A 22 kg generator with a case 432 mm wide, 450 mm deep and 133 mm high slides into a cabinet from the front, and rests on a pair of supports that stand on the cabinet's 3 mm steel floor pan. They must hold its underside 3 mm above the pan, where its front panel's screws meet two rack strips, and guide it sideways between upright faces 456 mm apart; each carries 108 N (22 x 9.81 / 2). The strips are 6 mm thick and stand directly behind the front panel, so the supports must end behind them. Yearly need: 80, all alike for left and right.

One angle section does both jobs: its flat leg carries the generator and its upright leg guides it. It is 40 x 40 x 3 mm in S235, sawn to length, with no holes, and it welds straight to the pan.

The leg's 3 mm thickness is the height that the generator needs above the pan, so no packing is required. The case has 12 mm of play on each side ((456 - 432) / 2). When it is central, 25 mm of each flat leg lies under it; pushed fully to one side, it still has 13 mm on the other, so it can't drop off. The upright leg rises 37 mm beside the case, enough to steer it as it slides.

At 420 mm the rail supports nearly the whole case. With its rear end level with the case's, it stops 30 mm behind the front panel, and so 24 mm clear of the strips. A plain angle has no hand: turned round, it serves the other side.

CAD program (FreeCAD, mm):

```python
"""Generator rail."""

import FreeCAD as App
import Part
from FreeCAD import Vector

ANGLE = 40
ANGLE_L = 420
PLATE = 3  # thickness of both legs


def prism(outline, normal, length):
    """A polygon on a plane, extruded along its normal."""
    section = Part.Face(Part.makePolygon(outline + outline[:1]))
    return section.extrude(normal * length)


profile = [(0, 0), (ANGLE, 0), (ANGLE, PLATE), (PLATE, PLATE), (PLATE, ANGLE), (0, ANGLE)]
rail = prism([Vector(x, ANGLE_L / 2, z) for x, z in profile], Vector(0, -1, 0), ANGLE_L)

result = rail
Part.show(result)
```
